This part ends a boom that carries heavy rolls by their cores. It leads cores onto the boom and protects a camera. Datum: the boom's axis at its end face; forward is away from the boom.

- Core: 152.4 mm bore. Loaded, the top of its bore rests 75 mm above the axis; the tip may sag 4 mm.
- Boom end: two steel faces, 26 to 46 mm to each side, from 32 mm below to 47 mm above; they may be tapped.
- Camera: 50 × 36 × 32 mm deep, centred 8 mm below the axis, facing forward. Two M4 threads in its back, 34 mm apart, 2 mm below the axis; lead 17 mm to one side, 15 mm below.
- Switch edge, bonded on: ring 110 / 88 mm, 18 mm high, yielding 11 mm, with a thin lead from its back. It must touch first and keep the camera untouched.
- Everything within 63 mm forward.
- Docking at 0.05 m/s, indoors. 150 a year.

A core arrives slightly off centre, so the nose starts with a cone. The disc is 146 mm in diameter and 15 mm thick, and tapers at 15° over its front 10 mm. A full disc would pass only 2 mm under a loaded core. As the roll moves off onto a machine's shaft, the tip springs back up by its sag, up to 4 mm, so the disc's top is cut flat at 67 mm. In the middle that leaves 8 mm, or 4 mm after that rise, but not at the flat's ends, 29 mm to each side. The bore's centre lies 1.2 mm below the axis, so the ends have only √(76.2² - 29²) - 1.2 - 67 = 2.3 mm, and the full rise would drive them into the core. The top must be milled round instead of flat, to a radius of 73 mm about a point 6 mm below the axis: it then still clears the bore by at least 3 mm after the full rise. At the bottom the disc clears the bore by 4.4 mm, and by 0.4 mm where the tip sags the full 4 mm below the core.

In front stands a ring, 110 mm outside and 88 mm inside, 28 mm long. It is centred 11 mm below the axis and stays inside the core's bore. With the switch edge bonded on, the nose reaches 61 mm. The camera's front is at 47 mm; with the edge squeezed by 11 mm, 3 mm still protect it.

Four M5 screws go into the boom's faces, two inside the ring and two outside. Holes pass both leads, and a window lies below the camera. The disc is turned from 6061 bar; ring, flat and window are milled.

The part in CadQuery (millimetres):

```python
"""Nose. Origin: the boom's axis, at its tip. The disc's taper leads the core on, and its flat lies well under a loaded core. A ring guards the camera
and carries the switch edge."""

import math
import cadquery as cq


def signed(*values):
    return [s * v for v in values for s in (-1, 1)]


def grid(firsts, seconds):
    return [(a, b) for a in firsts for b in seconds]


def polar(radius, angle, about=(0, 0)):
    return about[0] + radius * math.cos(math.radians(angle)), about[1] + radius * math.sin(math.radians(angle))


CLEAR = {3: 3.4, 4: 4.5, 5: 5.5, 6: 6.6, 8: 9, 10: 11, 12: 13.5}
CAP_HEAD = {3: 5.5, 4: 7, 5: 8.5, 6: 10, 8: 13, 10: 16, 12: 18}
LEAD_IN = 0.5
SINK_M4 = 4.5
LEAD_HOLE = 14


class BOOM:
    w = 92
    cheek = 20


CHEEK_X = (BOOM.w - BOOM.cheek) / 2


class DUCT:
    lanes = (17, -10, -17)  # how far to the side the leads run under the boom, the camera's first


class NOSE:
    d = 146
    t = 15
    taper = (10, 15)
    back = 2
    flat = 67
    ring = 110
    bore = 88
    out = 28
    drop = 11
    sill = -28
    screws = grid(signed(CHEEK_X), (40, -19))


class NOSE_EDGE:  # the front of the ring is a switch edge
    hole = 6
    lead = polar((NOSE.ring + NOSE.bore) / 4, -110, (0, -NOSE.drop))


class CAMERA:
    screws = grid(signed(17), [-2])
    lead = (DUCT.lanes[0], -15)


NOSE_FRONT = NOSE.d - 2 * NOSE.taper[0] * math.tan(math.radians(NOSE.taper[1]))

n, r = NOSE, NOSE.d / 2

disc = (
    cq.Workplane("XY")
    .polyline([(0, 0), (0, -n.t), (NOSE_FRONT / 2, -n.t), (r, n.taper[0] - n.t), (r, -n.back), (r - n.back, 0)])
    .close()
    .revolve(360, (0, 0, 0), (0, 1, 0))
)
flat = cq.Workplane("XY").box(n.d, n.t, r + 1 - n.flat, centered=(True, False, False)).translate((0, -n.t, n.flat))

ring = (
    cq.Workplane("XZ", origin=(0, -n.t, -n.drop))
    .circle(n.ring / 2)
    .extrude(n.out)
    .faces("<Y")
    .edges()
    .chamfer(LEAD_IN)
    .faces("<Y")
    .workplane()
    .hole(n.bore)
)

half_sill = math.sqrt((n.bore / 2) ** 2 - (n.sill + n.drop) ** 2)
window = (
    cq.Workplane("XZ")
    .moveTo(-half_sill, n.sill)
    .threePointArc((0, -n.drop - n.bore / 2), (half_sill, n.sill))
    .close()
    .extrude(n.t)
    .edges("|Y")
    .fillet(6.5)
)

back = cq.Workplane("XZ")
nose = (
    disc.cut(flat)
    .union(ring)
    .cut(window)
    .copyWorkplane(back)
    .pushPoints(n.screws)
    .circle(CLEAR[5] / 2)
    .cutBlind(n.t)
    .copyWorkplane(back)
    .pushPoints(CAMERA.screws)
    .circle(CLEAR[4] / 2)
    .cutBlind(n.t)
    .copyWorkplane(back)
    .pushPoints(CAMERA.screws)
    .circle((CAP_HEAD[4] + 0.5) / 2)
    .cutBlind(SINK_M4)
    .copyWorkplane(back)
    .pushPoints([CAMERA.lead])
    .circle(LEAD_HOLE / 2)
    .cutBlind(n.t)
    .copyWorkplane(back)
    .pushPoints([NOSE_EDGE.lead])
    .circle(NOSE_EDGE.hole / 2)
    .cutBlind(n.t + n.out)
)

result = nose
```
